In a toy's bay for three AA cells, two identical contacts end the row. One touches a cell's plus cap; the other carries the coil spring that presses on a cell's minus end. Each passes the current to a wire behind the bay.

Datum: the bay's floor, at the cell's axis (mm).

- Slot in the ABS bay: 12 long and 0.75 thick at the floor, widening upward by 0.6 degrees a side, open at the top. The cover lies 17 above the floor.
- Cell axis 7.2 above the floor. The plus cap enters an opening in the slot's inner wall, 7.6 mm wide, from 4.2 above the floor to the open top, and must be met at least 1 mm in front of the contact's flat.
- Spring: 3.8 inside, pressing with about 7 N, soldered on.
- The wire, 0.7 over its insulation, is soldered beyond the floor, which is 1.2 thick and has a 3.6 mm opening on the cell's axis.
- Up to 0.85 A; cells are changed often and may leak.
- It must stay in its slot without glue. 200,000 a year.

One stamping serves both ends, because the same dimple does two jobs. It is 3.7 mm across at the base and 1.1 mm high, so it meets the plus cap at one end and centres the 3.8 mm bore of the spring at the other.

Steel sheet of 0.4 mm is stiff enough against 7 N and cheap to stamp. Nickel plating keeps the contact face clean and takes solder.

The plate is 11.5 mm wide and 16.5 mm high, which drops into the slot and stays below the cover. Two features hold it. A nib 0.45 mm high makes it 0.85 mm thick at 2.4 mm above the floor, where the slot has widened to 0.80 mm; the squeeze of 0.05 mm stops rattle. Barbs at both edges span 12.6 mm and bite into the slot's ends.

A tag 3 mm wide passes the floor and stands 4.3 mm beyond it. Its 1.2 mm hole takes the stripped wire before soldering.

The model, in build123d:

```python
"""End contact."""

import math
from build123d import *

XY = Plane.XY
DRAFT = 1
RIB_DRAFT = 0.6
BAY_FLOOR = 15
CELL_D = 14.3
CELL_PITCH = 14.9
CELL_Y = BAY_FLOOR + CELL_D / 2 + 0.05
PLATE_T, PLATE_W, PLATE_H, DIMPLE = 0.4, 12, 16.5, 1.1
DIMPLE_D, TAG_HOLE, BARB = 3.7, ((-3.9, 0), 1.2), 0.3  # the barbs bite into the ends of their slots
NIB_D, NIB, NIB_AT = 2.1, 0.45, 2.4  # wedges each plate in its slot


def tan(degrees):
    return math.tan(math.radians(degrees))


def bends(corners):
    """Each corner with the directions to its neighbours, and 1 if it is convex, else -1."""
    points = [Vector(u, v) for u, v, _ in corners]
    turn = sum(a.cross(b).Z for a, b in zip(points, points[1:] + points[:1]))
    for k, p in enumerate(points):
        a, b = points[k - 1] - p, points[(k + 1) % len(points)] - p
        yield p, a, b, math.copysign(1, b.cross(a).Z * turn)


def shrunk(corners, by):
    """The outline moved inward."""
    out = []
    for (p, a, b, convex), (_, _, r) in zip(bends(corners), corners):
        q = p + (a.normalized() + b.normalized()).normalized() * (convex * by / math.sin(math.radians(a.get_angle(b) / 2)))
        out.append((q.X, q.Y, r and max(r - convex * by, min(r, 0.3))))
    return out


def outline(plane, corners, height=0):
    """The outline as a wire, that far above the plane."""
    found = list(bends(corners))
    wanted = [r / tan(a.get_angle(b) / 2) for (_, a, b, _), (_, _, r) in zip(found, corners)]
    arcs = []
    for k, (p, a, b, _) in enumerate(found):
        fits = min(1, *(0.98 * side.length / max(wanted[k] + wanted[n % len(found)], 1e-9) for side, n in ((a, k - 1), (b, k + 1))))
        reach, half = wanted[k] * fits, math.radians(a.get_angle(b) / 2)
        middle = p + (a.normalized() + b.normalized()).normalized() * (reach * (1 - math.sin(half)) / math.cos(half))
        arcs.append([plane.from_local_coords((q.X, q.Y, height)) for q in (p + a.normalized() * reach, middle, p + b.normalized() * reach)])
    edges = []
    for arc, following, reach in zip(arcs, arcs[1:] + arcs[:1], wanted):
        edges += [Edge.make_three_point_arc(*arc)] if reach else []
        edges.append(Edge.make_line(arc[2], following[0]))
    return Wire(edges)


def wedge(plane, base, start, top, end):
    """Straight faces from one outline to another."""
    return Solid.make_loft([outline(plane, base, start), outline(plane, top, end)], ruled=True)


def prism(plane, corners, start, end, draft=DRAFT):
    """An outline raised from start to end, narrowing by the draft."""
    if not draft:
        return Solid.extrude(Face(outline(plane, corners, start)), plane.z_dir * (end - start))
    return wedge(plane, corners, start, shrunk(corners, abs(end - start) * tan(draft)), end)


def post(plane, at, d, tip, root, draft=RIB_DRAFT):
    """A boss or hole that is d across at its tip and widens toward its root."""
    seat = Plane(plane.from_local_coords((*at, tip)), x_dir=plane.x_dir, z_dir=plane.z_dir * math.copysign(1, root - tip))
    long = abs(root - tip)
    return Solid.make_cone(d / 2, d / 2 + long * tan(draft), long, seat) if draft else Solid.make_cylinder(d / 2, long, seat)


def turned(plane, at, profile):
    """A profile of (radius, height) turned about the plane's normal through at."""
    points = [plane.from_local_coords((at[0], at[1] + r, h)) for r, h in profile]
    return Solid.revolve(Face(Wire.make_polygon(points)), 360, Axis(plane.from_local_coords((*at, 0)), plane.z_dir))


def contact_blank(cells):
    """The flat of a contact plate: u from the bay's floor up, v from its first cell."""
    low, top = -PLATE_W / 2, (cells - 1) * CELL_PITCH + PLATE_W / 2
    tag = [(0, 1.5, 0.3), (-5.5, 1.5, 1), (-5.5, -1.5, 1), (0, -1.5, 0.3)] if cells == 1 else []
    barb = lambda v, s: [(3, v - s * 0.25, 0.3), (5, v + s * BARB, 0.2), (5.4, v - s * 0.25, 0.2)]
    return [
        (0, low + 0.25, 0.8), *barb(low, -1), (PLATE_H, low + 0.25, 0.8), (PLATE_H, top - 0.25, 0.8), *barb(top, 1)[::-1],
        (0, top - 0.25, 0.8), *tag,
    ]


def contact_bumps(cells):
    """Place, diameter and height of the dimples, which meet the cells or seat the springs, and of the nibs."""
    kinds = (CELL_Y - BAY_FLOOR, DIMPLE_D, DIMPLE), (NIB_AT, NIB_D, NIB)
    return [((u, k * CELL_PITCH), d, high) for k in range(cells) for u, d, high in kinds]


cells = 1

cone = lambda at, d, high, z: turned(XY, at, [(0, z - 0.2), (d / 2 + 0.2, z - 0.2), (d / 2 - high, z + high), (0, z + high)])
with BuildPart() as plate:
    add(prism(XY, contact_blank(cells), 0, PLATE_T, 0))
    add([cone(*bump, PLATE_T) for bump in contact_bumps(cells)])
    add([cone(*bump, 0) for bump in contact_bumps(cells)], mode=Mode.SUBTRACT)
    if cells == 1:
        add(post(XY, *TAG_HOLE, -1, 1, 0), mode=Mode.SUBTRACT)

result = plate.part
```
